- Datum: centre of the joint face with the motor's stator housing, z forward. The machine's mounting face is at z = 11 mm.
- Job: carry the shaft's front bearing and seal, and fix a small servo motor to its machine.
- Machine: 40 mm pilot bore, for a j6 fit; four M5 screws on a 63 mm circle at 45°, 8.5 mm heads on the motor's side. Its plate covers the whole mounting face.
- Housing: 50 mm bore, sealed by a 1.5 mm O-ring; 2 mm dowel at (24.8, −11.3), standing out about 3 mm.
- Four M3 tie screws at (±14.6, ±23.6), put in from the front.
- Bearing: 28 mm outside, z = −4.3 to 3.7, held both ways. Shaft seal: 28 x 5 mm, z = 5.5 to 10.5.
- Coupling hub, turning with the shaft: 11.5 mm across from z = 11 mm, 32 mm across from z = 12 mm, so it starts inside the pilot.
- The potted winding reaches z = −5.6 outside radius 18.5 mm.
- Loads: 169 N radial and 60 N forward at the bearing; 2 Nm about the axis. Spray in front.
- 5,000 a year.

Flange, bearing hub and spigot lie close together with hollow space between them. Die-cast A380 forms that space and its four 3 mm ribs directly; only the working surfaces are machined.

Pilot and bearing bore are both turned from the front, which keeps the shaft true to the machine. The bore is 28 mm throughout, so bearing and seal enter from the same side. The bearing stops against a 1.2 mm lip at the back, and a groove at its front takes a circlip against the 60 N thrust.

The flange is 55 mm square and 6 mm thick, with 2.5 mm of metal outside the 5.5 mm holes. Behind it the corners are notched for the M5 heads. The tie screws' heads sink into counterbores 3.1 mm deep, clear of the machine's plate.

A 49.98 mm spigot, 4.2 mm long, centres the housing and carries the O-ring's groove. The hub's end tapers inward to clear the winding.

The part in CadQuery (millimetres):

```python
"""Front shield."""

import math
import cadquery as cq

FRAME = 55
COVER_L, FEEDBACK_L, HOUSING_L, SHIELD_L = 5, 33, 50, 11
AT_FEEDBACK = COVER_L
AT_HOUSING = AT_FEEDBACK + FEEDBACK_L
AT_SHIELD = AT_HOUSING + HOUSING_L
NOTCH, NOTCH_R = 17.5, 5  # corner notches for the heads of the fixing screws
STOCK, CAST_R = 0.5, 0.5  # cast on faces that are machined, and in inside corners
LEAD_IN = 0.4
FIT = 0.02  # play of spigots and slip fits
GROOVE_W = 2
GROOVE_DEEP = 1.2
GROOVE_FROM = 1
CLEAR = {2: 2.4, 2.5: 2.7, 3: 3.4, 4: 4.5}
CBORE_D = 6
CBORE_DEEP = 3.1
FLANGE_T, FLANGE_R, BOLT_CIRCLE, BOLT_HOLE = 6, 4.5, 63, 5.5
PILOT_D, PILOT_L, PILOT_IN, PILOT_SINK = 40, 2.5, 35, 0.5  # inside the pilot, shield and seal lie behind the mounting face
SPIGOT_L, SPIGOT_IN = 4.2, 43  # the spigot's length and inside diameter
FRONT_BEARING = (12, 17.1, 28, 8)  # 6001: bore, over the inner ring, outside, width
BORE_CLIP = (29.4, 1.2)  # DIN 472 28: groove diameter, thickness
SEAL_W = 5
AT_FLANGE = AT_SHIELD + SHIELD_L
AT_SEAL = AT_FLANGE - PILOT_SINK - SEAL_W
SEAL_ROOM = 0.6  # behind the seal, which is pressed in flush: the shaft's circlip turns clear of it under the preload
AT_BORE_CLIP = AT_SEAL - SEAL_ROOM - BORE_CLIP[1]
AT_FRONT_BEARING = AT_BORE_CLIP - FRONT_BEARING[3]
FRONT_HUB_D, FRONT_LIP_D, FRONT_LIP_T, FRONT_POCKET = 34, 24, 1.2, 7.5  # the bearing goes in from outside, against the lip
FRONT_HUB_L = AT_SHIELD - AT_FRONT_BEARING + FRONT_LIP_T
TIE_SCREWS = [(x, y) for x in (-14.6, 14.6) for y in (-23.6, 23.6)]
DOWEL_D = 2
DOWEL_DEEP = 3.6
DOWEL_AT = (24.8, -11.3)
DOWEL_PLAY = 0.1
STATOR_D = 50


def tan(angle):
    return math.tan(math.radians(angle))


def section(*points):
    """Half a section through the z axis, from (radius, z) points."""
    return cq.Workplane("XZ").polyline(points).close()


def edges_at(part, z):
    """The edges that lie at height z."""
    return part.edges().filter(lambda e: abs(e.Center().z - z) < 0.01)


def drilled(d, depth):
    """What a drill takes out, from z = 0 down."""
    return section((0, 0), (d / 2, 0), (d / 2, -depth), (0, -depth - d / 2 * tan(20))).revolve()


def spigot(d, face, way):
    """A shield's spigot with its O-ring groove and lead-in, from the joint face to its end."""
    r, root = (d - FIT) / 2, d / 2 - GROOVE_DEEP
    steps = [(r, 0), (r, GROOVE_FROM), (root, GROOVE_FROM), (root, GROOVE_FROM + GROOVE_W), (r, GROOVE_FROM + GROOVE_W), (r, SPIGOT_L - LEAD_IN), (r - LEAD_IN, SPIGOT_L)]
    return [(x, face + way * z) for x, z in steps]


def cast_front_shield():
    face, nose, floor = SHIELD_L + STOCK, SHIELD_L + PILOT_L + STOCK, SHIELD_L - PILOT_SINK + STOCK
    hub, ring, seat, lip = FRONT_HUB_D / 2, SPIGOT_IN / 2, FRONT_BEARING[2] / 2, FRONT_LIP_T - FRONT_HUB_L + STOCK
    shield = (
        cq.Workplane("XY", origin=(0, 0, face))
        .placeSketch(cq.Sketch().rect(FRAME, FRAME).vertices().fillet(FLANGE_R))
        .extrude(-face - STOCK, taper=1)
    )
    notches = (
        cq.Workplane("XY", origin=(0, 0, -STOCK))
        .rarray(2 * NOTCH + 20, 2 * NOTCH + 20, 2, 2)
        .placeSketch(cq.Sketch().rect(20, 20).vertices().fillet(NOTCH_R))
        .extrude(SHIELD_L - FLANGE_T + STOCK, taper=2)
    )
    shield = shield.cut(notches)
    # pilot, spigot and bearing hub
    shield = (
        shield
        .union(section((0, nose), (PILOT_D / 2 + 0.4, nose), (PILOT_D / 2 + 0.6, face), (0, face)).revolve())
        .union(section((0, -STOCK), (STATOR_D / 2 + 0.6, -STOCK), (STATOR_D / 2 + 0.4, -SPIGOT_L), (0, -SPIGOT_L)).revolve())
        .union(section((0, 0), (hub, 0), (hub, -FRONT_HUB_L), (0, -FRONT_HUB_L)).revolve())
    )
    # cored ring between hub and spigot, with four ribs; the hub's end tapers away from the winding
    shield = shield.cut(
        section((hub - 2.6, -FRONT_HUB_L), (ring + 0.05, -FRONT_HUB_L), (ring - 0.55, FRONT_POCKET - 0.8), (ring - 1.3, FRONT_POCKET),
                (hub + 1.3, FRONT_POCKET), (hub + 0.6, FRONT_POCKET - 0.8), (hub, 2 - FRONT_HUB_L)).revolve()
    )
    ribs = (
        cq.Workplane("XY", origin=(0, 0, FRONT_POCKET))
        .polarArray((hub + ring) / 2, 45, 360, 4)
        .rect(7, 3)
        .extrude(-FRONT_POCKET, taper=3)
    )
    shield = shield.union(ribs)
    # one core forms the pilot's recess and the seat of bearing and seal
    shield = shield.cut(
        section((0, -FRONT_HUB_L), (FRONT_LIP_D / 2, -FRONT_HUB_L), (FRONT_LIP_D / 2 + 0.15, lip), (seat - 0.8, lip), (seat - 0.25, floor),
                (PILOT_IN / 2 - 0.6, floor), (PILOT_IN / 2 - 0.3, nose), (0, nose)).revolve()
    )
    # eight cores beside the corner notches, four of them leads for the tie screws' holes
    cores = (
        cq.Workplane("XY", origin=(0, 0, -STOCK))
        .pushPoints(TIE_SCREWS + [(y, x) for x, y in TIE_SCREWS])
        .circle(1.5)
        .extrude(FRONT_POCKET + STOCK, taper=2.5)
    )
    shield = shield.cut(cores)
    # inside corners: the widest circle at each step, and all round the pockets' ends
    for z in (lip, floor, face):
        shield = edges_at(shield, z).edges(cq.selectors.RadiusNthSelector(-1)).fillet(CAST_R)
    return edges_at(shield, FRONT_POCKET).fillet(CAST_R)


def front_bore():
    """(radius, z) from the pilot's face in to the bearing's lip."""
    seat, floor, lip = FRONT_BEARING[2] / 2, SHIELD_L - PILOT_SINK, FRONT_LIP_T - FRONT_HUB_L
    return [(PILOT_IN / 2, SHIELD_L + PILOT_L), (PILOT_IN / 2, floor), (seat + LEAD_IN, floor), (seat, floor - 2 * LEAD_IN), (seat, lip), (FRONT_LIP_D / 2 - 1, lip)]


nose, pilot = SHIELD_L + PILOT_L, PILOT_D / 2
clip_groove = (
    cq.Workplane("XY", origin=(0, 0, AT_BORE_CLIP + BORE_CLIP[1] - AT_SHIELD))
    .circle(BORE_CLIP[0] / 2)
    .extrude(-BORE_CLIP[1] - 0.1)
)
dowel_hole = (
    drilled(DOWEL_D + DOWEL_PLAY, DOWEL_DEEP)
    .rotate((0, 0, 0), (1, 0, 0), 180)
    .translate((*DOWEL_AT, 0))
)
shield = (
    cast_front_shield()
    .cut(section((FRAME, 0), *spigot(STATOR_D, 0, -1), (FRAME, -SPIGOT_L)).revolve())
    .cut(section((FRAME, SHIELD_L), (pilot, SHIELD_L), (pilot, nose - LEAD_IN), (pilot - LEAD_IN, nose),
                 (0, nose), (0, nose + 1), (FRAME, nose + 1)).revolve())
    .cut(section((0, nose), *front_bore()).revolve())
    .cut(clip_groove)
    .copyWorkplane(cq.Workplane("XY", origin=(0, 0, SHIELD_L)))
    .polarArray(BOLT_CIRCLE / 2, 45, 360, 4)
    .hole(BOLT_HOLE, SHIELD_L)
    .pushPoints(TIE_SCREWS)
    .cboreHole(CLEAR[3], CBORE_D, CBORE_DEEP, SHIELD_L + 1)
    .cut(dowel_hole)
)

result = shield
```
